Each burner of a propane grill is fed through a small replaceable nozzle on its valve, and this is that nozzle. All positions are measured from the valve's outlet face, towards the burner.

1. The valve has an M6 thread, 10 mm deep, with a 45° countersink 8 mm wide at the face.
2. The burner is a tube of 14.8 mm bore on the same axis. Its mouth lies 3.5 mm behind the face.
3. Two 10 mm air holes in the tube are centred 5.5 mm in front of the face. Air must also pass around the nozzle.
4. Gas must enter the tube at least 6 mm inside its mouth.
5. Propane arrives at 2.74 kPa and must give 2.2 to 3 kW.
6. No sealant; the joint may be undone with a spanner.
7. 300,000 a year.

Heat sets the hole. Propane at 2.74 kPa leaves at about 55 m/s, so a 0.9 mm hole gives 0.636 mm² × 0.85 × 55 m/s × 88 MJ/m³ = 2.6 kW.

The head is an 8 mm hexagon, 6 mm long. That puts the tip 9.5 mm inside the burner's mouth and level with the air holes. Across its corners it measures 9.2 mm, which leaves 2.8 mm for air all round. Under the head a 45° cone meets the countersink and seals metal on metal. The M6 shank ends 8 mm from the face, short of the thread's end.

A 3 mm bore from the back leaves only the last 2 mm or so to be drilled at 0.9 mm. At this volume the blank is cold-headed from C260 brass, the hexagon trimmed, the thread rolled and the holes drilled.

The model, in OpenSCAD:

```openscad
// Jet.

$fn = 96;

JET_D = 0.9;
JET_AF = 8;
JET_HEAD = 6;
JET_THREAD = 8;
JET_BORE = [3, 11];

// Revolves an outline of (r, z) about the plane's upright.
module turned(points) {
    rotate_extrude() polygon(points);
}

// A blind hole with its drill point, going up from z.
module drilled(z, d, depth) {
    turned([[0, z - 1], [d / 2, z - 1], [d / 2, z + depth], [0, z + depth + 0.3 * d]]);
}

difference() {
    union() {
        cylinder(d = JET_AF / cos(30), h = JET_HEAD, $fn = 6);
        // half a facet round, so that the cone's rim stays within the flats
        rotate(180 / $fn)
            turned([[0, 0], [4, 0], [3, -1], [3, -JET_THREAD], [0, -JET_THREAD]]);
    }
    drilled(-JET_THREAD, JET_BORE[0], JET_BORE[1]);
    cylinder(d = JET_D, h = 2 * JET_HEAD);
}
```
